A floor robot looks for its charging station and for walls by infrared, through openings in its front bumper. This piece covers them with one dark band. Sizes in mm, from the robot's vertical axis and the floor; X points forward.
- Seat on the bumper: a cylinder of radius 161.3, from Z 45 to 64.5, that ends on both sides at X 38.6. The piece is glued to it.
- A shallow recess surrounds the seat. The bumper's outer face has a radius of 162.41 below it, at Z 38, and 162.11 above it, at Z 65.8; the band must not stand beyond these, as furniture strikes there.
- Openings behind it, Z 49 to 61: one 72 wide in the middle, one on the right flank from X 43 to 60.
- It passes infrared and hides the sensors from view.
- It sees daily knocks, dust and wet wiping.
- 50,000 a year.

The seat is a plain cylinder of constant height, so the piece can be a strip of sheet instead of a moulding: tinted polycarbonate that passes infrared, cut on a steel-rule die and curved warm. Polycarbonate stands the knocks.

The sheet is 0.5 mm thick and is held by an adhesive tape of 0.13 mm, so its outer face lies at radius 161.93. That is 0.18 mm behind the bumper's face above the recess and 0.48 mm behind the face below it, and a flat piece of furniture meets the bumper first. A sheet of 0.75 mm would leave only 0.06 mm behind the upper face for the glue. The same tape would put it 0.07 mm beyond that face, where furniture strikes it; even a film of 0.05 mm would leave only 0.01 mm for the sheet's tolerance. The tape is cut out over the openings, where it would catch dust in front of the sensors. The band is 19.3 mm high, which leaves 0.1 mm above and below. It spans 76 degrees to each side, about 429 mm along the arc, and stops 0.2 mm short of the seat's ends. One uninterrupted band covers all the openings and needs no holes or joints.

The part in CadQuery (millimetres):

```python
"""Bumper window. Tinted sheet that passes infrared."""

from math import acos, cos, degrees, radians, sin
import cadquery as cq

WINDOW_Z, WINDOW_X = (45, 64.5), 38.6  # dark band, and where it ends
WINDOW_R, WINDOW_T = 161.3, 0.5  # its seat and its sheet
TAPE_T = 0.13  # adhesive tape between them


def polar(r, angle):
    return r * cos(radians(angle)), r * sin(radians(angle))


SHEET_R = WINDOW_R + TAPE_T  # the sheet's inner face
WINDOW_ARC = degrees(acos((WINDOW_X + 0.2) / SHEET_R))

glass = (
    cq.Workplane("XY", origin=(0, 0, WINDOW_Z[0] + 0.1))
    .moveTo(*polar(SHEET_R, -WINDOW_ARC))
    .lineTo(*polar(SHEET_R + WINDOW_T, -WINDOW_ARC))
    .threePointArc((SHEET_R + WINDOW_T, 0), polar(SHEET_R + WINDOW_T, WINDOW_ARC))
    .lineTo(*polar(SHEET_R, WINDOW_ARC))
    .threePointArc((SHEET_R, 0), polar(SHEET_R, -WINDOW_ARC))
    .close()
    .extrude(WINDOW_Z[1] - WINDOW_Z[0] - 0.2)
)

result = glass
```
